A gearmotor pans a robot's head by walking round a fixed plastic gear. Design the small gear on its shaft. Heights are from the fixed gear's underside.

- Fixed gear: module 1, 60 teeth, 20 degrees, 10 mm wide; 40 mm between centres, adjustable by the motor's mounting.
- Motor shaft: 6 mm, with a flat 2.5 mm from its axis. It comes down from above and ends at 3.
- The motor's frame starts at 21.
- Screw heads on the fixed gear reach 13. Above them the frame's shaft, on the fixed gear's axis, has a flange 56 mm across, from 15 to 21.
- Head torque 3 N m at most, turning both ways, 45 degrees to each side.
- It must come off the shaft with a hand tool.
- Quantity: 300 a year. Little or no lubrication.

Module 1 and 40 mm centres leave 20 teeth for the pinion. The head's 3 N m is 1 N m here, or 100 N at the 10 mm pitch radius.

Steel against plastic runs with little grease, and steel also takes the set screw's thread and pressure. On a 10 mm face the tooth root sees about 100 / (10 x 1 x 0.32) = 31 MPa, low for C45. The blank is turned with its bore reamed, then hobbed, so the teeth run true to the shaft.

The teeth are 12 mm wide, 1 mm over the fixed gear on each side, so small height errors don't narrow the contact. They are thinned by 0.08 mm for backlash. A 16 mm hub takes the length to 21 mm and ends 1 mm under the frame. Its M4 set screw bears on the shaft's flat, at a height of 15.5 mm. A key reaches it from the side away from the fixed gear; on the near side the shaft's flange leaves only 40 - 28 - 8 = 4 mm beside the hub. So the screw faces outward when the head looks ahead.

The part in CadQuery (millimetres):

```python
"""Pinion. z = 0 is its lower face, 1 mm below the fixed gear's underside."""

import math
import cadquery as cq

LEAD = 0.4  # lead-in chamfer of seats and spigots
MODULE = 1
PINION_TEETH = 20
BACKLASH = 0.08
PINION_W = 12
PINION_HUB = 16
PINION_L = 21
SERVO_SHAFT = 6
SET_SCREW = 4


def gear_outline(teeth):
    """Involute teeth of 20 degrees, the first on +x."""
    pitch = MODULE * teeth / 2
    base, root, tip = pitch * math.cos(math.radians(20)), pitch - 1.25 * MODULE, pitch + MODULE

    def involute(r):
        a = math.acos(min(base / r, 1))
        return math.tan(a) - a

    def half(r):
        return (math.pi * MODULE / 2 - BACKLASH) / (2 * pitch) + involute(pitch) - involute(r)

    def at(r, side, k):
        a = 2 * math.pi * k / teeth + side * half(r)
        return r * math.cos(a), r * math.sin(a)

    outline = cq.Workplane("XY").moveTo(*at(root, -1, 0))
    for k in range(teeth):
        if k:
            outline = outline.lineTo(*at(root, -1, k))
        outline = (
            outline.lineTo(*at(base, -1, k))
            .threePointArc(at(pitch, -1, k), at(tip, -1, k))
            .lineTo(*at(tip, 1, k))
            .threePointArc(at(pitch, 1, k), at(base, 1, k))
            .lineTo(*at(root, 1, k))
        )
    return outline.close()


def make_pinion():
    hub = (
        cq.Workplane("XY")
        .workplane(offset=PINION_W)
        .circle(PINION_HUB / 2)
        .extrude(PINION_L - PINION_W)
    )
    screw = (
        cq.Workplane("YZ")
        .center(0, (PINION_W + PINION_L) / 2)
        .circle(SET_SCREW / 2)
        .extrude(PINION_HUB / 2)
    )
    shaft = cq.Workplane("XY").circle(SERVO_SHAFT / 2).extrude(PINION_L)
    mouth = cq.selectors.BoxSelector((-1, -1, -1), (1, 1, 1))
    return (
        gear_outline(PINION_TEETH)
        .extrude(PINION_W)
        .union(hub)
        .cut(shaft)
        .faces(">Z")
        .edges()
        .chamfer(LEAD)
        .faces("<Z")
        .edges(mouth)
        .chamfer(LEAD)
        .cut(screw)
    )


result = make_pinion()
```
